When a robot mop's water tank is drawn off its pump, a small moving part must shut the outlet by itself. Measure from the seat, inward. The seat is a flat silicone lip, 3.6 to 4.8 mm across. In use a 3 mm spigot with a slotted tip pushes the part 1.2 mm off it. A steel coil spring, 4 mm outside and 3.4 mm inside, pushes it back with about 0.8 N; the spring leans on a cross wall that runs from 9.4 to 10.9 mm and has a 2.4 mm guide hole on the same axis. The chamber leaves 5 mm of radius round that axis. It works under water with floor cleaner, about once a day, and 100,000 are needed yearly.

A loose ball would be simpler, but the spigot could push it aside. A disc on a guided stem comes back nearly square to the soft lip.

The disc is 5.6 mm across, so it covers the 4.8 mm lip with 0.4 mm to spare all round, and 1.2 mm thick. In the chamber, water flows freely past its edge to the slots in the spigot.

Behind it a short collar of 3.2 mm centres the spring, which is 3.4 mm inside. The stem then tapers from 2.2 to 2.0 mm and runs loosely in the 2.4 mm hole, so scale or grit does not jam it. At 11.8 mm overall, the part still reaches through the cross wall when it is shut, so it cannot drop out of its guide.

I mould it in acetal, which hardly swells in water. The mould parts behind the sealing face, and the gate is there too, so neither leaves a mark where the lip seals.

The model, in CadQuery:

```python
"""Valve poppet. The spigot holds it open while the tank is on its pump; it has shut before the spigot leaves the silicone seal round it."""

import cadquery as cq

POPPET_D = 5.6
POPPET_T = 1.2
VALVE_SPRING = (4, 0.3, 7)

end = POPPET_T + VALVE_SPRING[2] + 3.6

result = (
    cq.Workplane("YZ")
    .polyline([
        (0, 0),
        (POPPET_D / 2, 0),
        (POPPET_D / 2, POPPET_T),
        (1.6, POPPET_T),
        (1.55, POPPET_T + 1),
        (1.1, POPPET_T + 1.5),
        (1, end - 0.3),
        (0.7, end),
        (0, end),
    ])
    .close()
    .revolve(360, (0, 0, 0), (0, 1, 0))
)
```
